A 4 mm sheet skirt hangs in front of each lifting slide. We need the piece that clamps it there and gives the grease pump's bracket a firm seat.

Take the middle of the slide's lower edge as datum. The slide is 440 mm wide and has four M10 threads, 30 mm up, at 122 and 198 mm to each side. The skirt lies between slide and strip, with matching holes. The pump bracket, 110 mm wide, uses the two screws on one side or the other and reaches 60 mm up. Welded arms begin 86 mm up, so stay below them.

Allow 7 kg for pump and grease, which hang 158 mm in front. The slide moves up and down all day, among spatter. Fifty a year.

The load is small: 7 kg at 158 mm gives 11 Nm. What matters is pressing a thin skirt flat and taking the bracket on either side.

A flat strip of 6 mm S235, cut from plate, does that without bends or welds. It is thicker than the skirt, so it spreads the screws' pressure over the 244 mm between the two inner holes.

At 424 x 86 mm it stays within the slide's width. It runs from 13 mm below the slide's edge to 73 mm above it: 13 mm past the bracket's top and 13 mm short of the arms. The corners have a 3 mm radius.

Four 11 mm holes lie on the middle line, symmetrical to left and right. One piece therefore serves columns with the pump on either side.

The part in CadQuery (millimetres):

```python
"""Skirt strip. The origin is the middle of its back face, 30 mm above the slide's lower edge; y runs up, z forward."""

import cadquery as cq

STRIP_T = 6
PUMP_X = 160
CLEARANCE = {5: 5.5, 6: 6.6, 8: 9, 10: 11, 12: 13.5, 14: 15.5, 16: 17.5, 20: 22}


def pair(x, y=0):
    return [(-x, y), (x, y)]


BRACKET_BOLTS = pair(38)
SKIRT_BOLTS = [(x + side * PUMP_X, y) for side in (-1, 1) for x, y in BRACKET_BOLTS]

length = 424
width = 86
thickness = STRIP_T
radius = 3

result = (
    cq.Workplane("XY")
    .rect(length, width)
    .extrude(thickness)
    .edges("|Z")
    .fillet(radius)
    .faces(">Z")
    .workplane(origin=(0, 0, thickness))
    .pushPoints(SKIRT_BOLTS)
    .hole(CLEARANCE[10])
)
```
